- Keeps the phases of a 400 V motor winding apart where its coils cross outside the stator core.
- One at each end of the core, so 8,000 a year.
- Datum: the core's end face, on the motor's axis; plus is away from the core.
- The end turns form a ring from 35.2 to 49 mm radius, from 3 to 20 mm. They lie in two tiers, which meet at about 42 mm radius.
- Slot liners stand 2.5 mm out of the core. Its 24 slots reach from 34.5 to 46.5 mm radius.
- The nearest metal beyond the coils is more than 30 mm out.
- It is soaked in varnish with the coils and stays warm, up to about 130 °C.

The boundary between the tiers is a cylinder, so the barrier is a tube: aramid paper, wound, cut to length and slit at one end. It stands the heat and soaks up varnish, which then holds it in place.

The tube is 83.5 mm inside and 84 outside, which puts it between the tiers. Its wall is 0.25 mm; 400 V across that is 1.6 kV/mm, which aramid paper bears easily, and so thin a wall takes hardly any room from the copper.

It is cut 24 mm long. The outer 16 mm stay a whole tube, from 5 to 21 mm. The outer edge stands 1 mm past the coils, so that wires of two phases can't touch round it. A plain tube would have to stop at 5 mm, because the wires leave each slot on both sides of its 42 mm radius. From 3 to 5 mm only enamel and varnish would then part the two tiers, and wires of two phases could touch there. So the inner 8 mm are slit over the teeth into 24 tongues, one for each slot. Pushed in between the tiers, each tongue bends along the wires to the end of their liner. The farthest way is 7.5 mm inward and 2.5 mm along, which is 7.9 mm. Outward it is 4.5 mm and 2.5 mm along, which is 5.1 mm; the rest of the tongue lies between the coils and the core. Tongues that bend outward spread, and leave gaps 1.4 mm wide at 46.5 mm radius, but over the middle of the 4.2 mm teeth, where no wire comes out. Where one tongue bends inward and the next outward, the slit between them opens from 34.5 to 46.5 mm radius, and wires of two phases could touch through it as they cross the tooth. So a scrap of the same paper is tucked in across each such slit before the coils are varnished.

The model shows the tube as it is cut. Its straight tongues run 3 mm past the core's end face; once bent, they stay outside the core.

CAD program (build123d, mm):

```python
"""Phase paper. Between the two tiers of an end winding, where the phases cross.
z = 0 is the core's end face; here minus, not plus, is away from the core. One slot lies along x.
Drawn as cut: the tongues are straight, and bend along the wires when the tube is pushed in."""

from build123d import *

PHASE_PAPER = (83.5, 84, -21, 24)
SLOTS, TONGUE, SLIT = 24, 8, 0.2  # a tongue for each slot, a slit over each tooth


def outline(points):
    """A face through the points; a third number rounds that corner."""
    with BuildSketch() as flat:
        with BuildLine():
            Polyline([p[:2] for p in points], close=True)
        make_face()
        for x, y, radius in (p for p in points if len(p) == 3):
            fillet(flat.vertices().sort_by_distance((x, y, 0))[0], radius)
    return flat.sketch


def revolved(points, on=Plane.XY):
    """The solid of a section (r, z), turned about the plane's normal."""
    with BuildPart() as solid:
        with BuildSketch(Plane(on.origin, on.x_dir, -on.y_dir)):
            add(outline(points))
        revolve(axis=Axis(on.origin, on.z_dir))
    return solid.part


def ring(inner, outer, z, high, on=Plane.XY):
    return revolved([(inner / 2, z), (outer / 2, z), (outer / 2, z + high), (inner / 2, z + high)], on)


inner_edge = Pos(0, 0, PHASE_PAPER[2] + PHASE_PAPER[3])
slits = [inner_edge * p * Box(1, SLIT, 2 * TONGUE) for p in PolarLocations(PHASE_PAPER[1] / 2, SLOTS, 180 / SLOTS)]
result = ring(*PHASE_PAPER) - slits
```
